- The clear filling of a guard door on a press: people must see in, and it must not shatter if struck.
- Door frame: aluminium, with a clear opening of 331 x 776 mm. A groove 7 mm deep and 5.7 mm wide runs all round.
- A bought pull snaps into the filling. It is made for 5 mm thickness, with a cup 104 mm high and 44 mm wide and a flange of 120 x 62 mm.
- The pull's centre is 48 mm from the opening's edge on the closing side, at half height.
- Room temperature 15 to 35 °C.
- The frame is closed round the filling during assembly.
- 80 a year.

Acrylic is clear too, but it cracks into sharp pieces, so a guard calls for polycarbonate. The pull's snaps set the thickness at 5 mm, which also enters the 5.7 mm groove freely.

The pane is 344 x 789 mm, so each edge sits 6.5 mm deep in the groove with 0.5 mm to spare. Over 20 K it grows more than the aluminium by 0.047 x 0.789 x 20 = 0.74 mm in height, and 1.0 mm is free.

One window takes the pull: 44.4 x 104.4 mm, 0.2 mm clear on every side, with 4 mm corner radii so that no crack starts there. It leaves 32 mm of material to the nearest edge. The outer corners have a 2 mm radius.

Outline and window are routed from sheet in one clamping on the vacuum table, which needs no tool of its own.

The model, in CadQuery:

```python
"""Side pane. x = y = 0 is its centre, y runs up, and the closing side is toward +x, where the frame's opening ends at x = 165.5."""

import cadquery as cq

DEPTH = 1170
TUBE = 40
TABLE_Z = 685
PANE_T = 5
HANDLE_CUP = (104, 44, 16)
HANDLE_PLAY = 0.2
HOOD_Y, HOOD_TOP = 300, 1605
HOOD_D = DEPTH - HOOD_Y
EAVE_Z = HOOD_TOP - TUBE
DOOR_GAP = 2
DOOR_H = EAVE_Z - TABLE_Z - TUBE - 2 * DOOR_GAP
SIDE_DOOR_W = HOOD_D / 2 - TUBE - 2 * DOOR_GAP
PANE_INSET = 23.5
DOOR_HANDLE = 80


def rounded(width, height, radius):
    return (
        cq.Workplane("XY")
        .rect(width, height)
        .extrude(PANE_T)
        .edges("|Z")
        .fillet(radius)
    )


width = SIDE_DOOR_W

piece = rounded(width - 2 * PANE_INSET, DOOR_H - 2 * PANE_INSET, 2)

handle_length, handle_width = [v + 2 * HANDLE_PLAY for v in HANDLE_CUP[:2]]
handle_window = rounded(handle_width, handle_length, 4).translate(
    (width / 2 + DOOR_GAP - DOOR_HANDLE, 0, 0)
)

result = piece.cut(handle_window)
```
